- Purpose: lowest plate of a delivery robot's upper body; it stands on four posts and carries the cargo frame and the outer shell's lower corners.
- Datum: plan centre, underside of the plate, X forward, mm.
- Posts below, M6: (143,±158), (−141,±159.6).
- Uprights above, M6: (−150,±112), (110,±140).
- Shell lugs: four, for 4.2 mm screws driven slantwise from below. Each screw crosses this piece 8 mm up, 72 mm from (±119.8,±93.6), in directions ±52 and ±137 degrees from +X. The seats rise outward at 40 degrees. The shell's corners scatter by 0.5 mm.
- Loudspeaker feet, M4: (±182,±18). Circuit board, its underside 10 mm up, M3: (64,±34), (−24,±34).
- Cable grommets, 25 mm: (−100.8,±137.3).
- Carries 26 kg with goods, and a 90 N push 590 mm above.
- Room: a rounded 440 × 408.
- Build rate: 3,000 a year.

Posts, uprights and board all want one level plate, and only the four shell seats are tilted. So I cut the plate from 2.5 mm mild steel by laser and bend the seats up from it as ears. Separate brackets would add joints just where the shell's position is set.

Each ear is 20 mm wide and bent up 40 degrees, which turns its hole square to the slanting screw. Round-ended reliefs 3 mm wide run beside the bends, so the sheet does not tear there. The holes are 5.2 mm for 4.2 mm screws, which takes the 0.5 mm scatter of the shell.

Every upright stands within 50 mm of a post, so the weight and the push reach the posts over short levers. That allows a thin plate.

The outline is 434 × 402 mm, 3 mm inside its room. The loudspeaker and board holes are sized for pressed-in nuts and standoffs, so their screws need no spanner behind. The plate is zinc plated.

CAD program (CadQuery, mm):

```python
"""Body floor."""

import math
import cadquery as cq

HALF_LENGTH = 250
HALF_WIDTH = 234
SIDE_R = 410
CORNER_R = 115
CLEARANCE = {3: 3.4, 4: 4.5, 5: 5.5, 6: 6.6}  # ISO 273 medium
CLINCH_HOLE = {3: 4.2, 4: 5.4}
STANDOFF_HOLE = {3: 4.2, 4: 7.1}
WELL_HOLE = 5.2  # takes up the shrinkage scatter of a large cover
FIN_AT = (-120, 148)
FIN_LENGTH = 76
FIN_WIDTH = 28
FIN_ANGLE = 29  # each rear post and the grommet beside it lie on a line through FIN_AT, at this angle to X
ROUND_POSTS = [(143, 158), (143, -158)]
EAR_ANGLES = (52, 137, -137, -52)
EAR_R = 63
EAR_BEND = 40
EAR = (20, 20)
EAR_SCREW = 12
EAR_RELIEF = 3
PLATE_T = 2.5
SHORT_UPRIGHTS = [(x, s * y) for x, y in ((-150, 112), (110, 140)) for s in (1, -1)]
GROMMET_HOLE = 25
BODY_BOARD_X = 20
BODY_BOARD_HOLES = [(x, y) for x in (44, -44) for y in (34, -34)]
SPEAKER_X = 208
SPEAKER_FEET = [(-26, 18), (-26, -18)]
SIDES = (1, -1)


def slope(degrees):
    return math.tan(math.radians(degrees))


def polar(radius, degrees, x=0, y=0):
    return x + radius * math.cos(math.radians(degrees)), y + radius * math.sin(math.radians(degrees))


def shifted(points, dx, dy=0):
    return [(x + dx, y + dy) for x, y in points]


def both_sides(x, y):
    return [(x, y), (x, -y)]


FIN_POSTS = both_sides(*polar(-(FIN_LENGTH - FIN_WIDTH) / 2, -FIN_ANGLE, *FIN_AT))
RISERS = both_sides(*polar((FIN_LENGTH - FIN_WIDTH) / 2 - 2, -FIN_ANGLE, *FIN_AT))
POSTS = FIN_POSTS + ROUND_POSTS
SPEAKER_FOOT_SCREWS = [(s * (SPEAKER_X + x), y) for s in SIDES for x, y in SPEAKER_FEET]


def arc_centres():
    """Centres of the plan's arcs at +X, at +Y and in the corner between them, and the way into that corner."""
    end, side = cq.Vector(HALF_LENGTH - SIDE_R, 0, 0), cq.Vector(0, HALF_WIDTH - SIDE_R, 0)
    across = cq.Vector(0, 0, 1).cross(side - end).normalized()
    reach = math.sqrt((SIDE_R - CORNER_R) ** 2 - (side - end).Length ** 2 / 4)
    return end, side, (end + side) * 0.5 + across * reach, across


CORNER = arc_centres()[2]
EAR_PLACES = [
    cq.Location((math.copysign(CORNER.x, polar(1, a)[0]), math.copysign(CORNER.y, polar(1, a)[1]), 0), (0, 0, a))
    for a in EAR_ANGLES
]
EAR_SETBACK = 2 * PLATE_T * slope(EAR_BEND / 2)


def plan(inset):
    """The rounded square of the covers, drawn in by inset."""
    end, side, corner, across = arc_centres()
    a, m, b = (corner + way.normalized() * (CORNER_R - inset) for way in (corner - end, across, corner - side))
    half = [(HALF_LENGTH - inset, 0), (a.x, a.y), (m.x, m.y), (b.x, b.y), (0, HALF_WIDTH - inset), (-b.x, b.y), (-m.x, m.y), (-a.x, a.y)]
    points = [(s * x, s * y) for s in SIDES for x, y in half]
    outline = cq.Workplane("XY").moveTo(*points[-1])
    for k in range(0, 16, 2):
        outline = outline.threePointArc(points[k], points[k + 1])
    return outline.close()


root_r = EAR_R - EAR_SETBACK


def floor_plate():
    """The body floor without its ears."""
    plate = plan(33).extrude(PLATE_T)
    relief = (
        cq.Workplane("XY", origin=(root_r, 0, 0))
        .rect(2 * EAR[0], EAR[1] + EAR_RELIEF, centered=(False, True))
        .extrude(PLATE_T)
        .pushPoints(both_sides(EAR[0] - 2 * PLATE_T, (EAR[1] + EAR_RELIEF) / 2))
        .slot2D(2 * EAR[0], EAR_RELIEF)
        .extrude(PLATE_T)
    )
    for place in EAR_PLACES:
        plate = plate.cut(cq.Workplane(obj=relief.val().moved(place)))
    for points, d in (
        (POSTS + SHORT_UPRIGHTS, CLEARANCE[6]),
        (RISERS, GROMMET_HOLE),
        (SPEAKER_FOOT_SCREWS, CLINCH_HOLE[4]),
        (shifted(BODY_BOARD_HOLES, BODY_BOARD_X), STANDOFF_HOLE[3]),
    ):
        holes = cq.Workplane("XY").pushPoints(points).circle(d / 2).extrude(PLATE_T)
        plate = plate.cut(holes)
    return plate


def ear_face():
    """An ear beyond its bend, about its screw hole."""
    length = EAR[0] - EAR_SETBACK
    return (
        cq.Sketch()
        .push([(EAR[0] - EAR_SCREW - length / 2, 0)])
        .rect(length, EAR[1])
        .reset()
        .vertices(">X")
        .fillet(4)
        .reset()
        .circle(WELL_HOLE / 2, mode="s")
    )


bend = (
    cq.Workplane("YZ", origin=(root_r, 0, 0))
    .rect(EAR[1], PLATE_T, centered=(True, False))
    .revolve(EAR_BEND, (0, 2 * PLATE_T, 0), (-1, 2 * PLATE_T, 0))
)
screw_x, screw_z = polar(EAR_SCREW, EAR_BEND, EAR_R)
along_x, along_z = polar(1, EAR_BEND)
ear_seat = cq.Plane(origin=(screw_x, 0, screw_z), xDir=(along_x, 0, along_z), normal=(-along_z, 0, along_x))
ear = bend.union(cq.Workplane(ear_seat).placeSketch(ear_face()).extrude(PLATE_T))

floor = floor_plate()
for place in EAR_PLACES:
    floor = floor.union(cq.Workplane(obj=ear.val().moved(place)))

result = floor
```
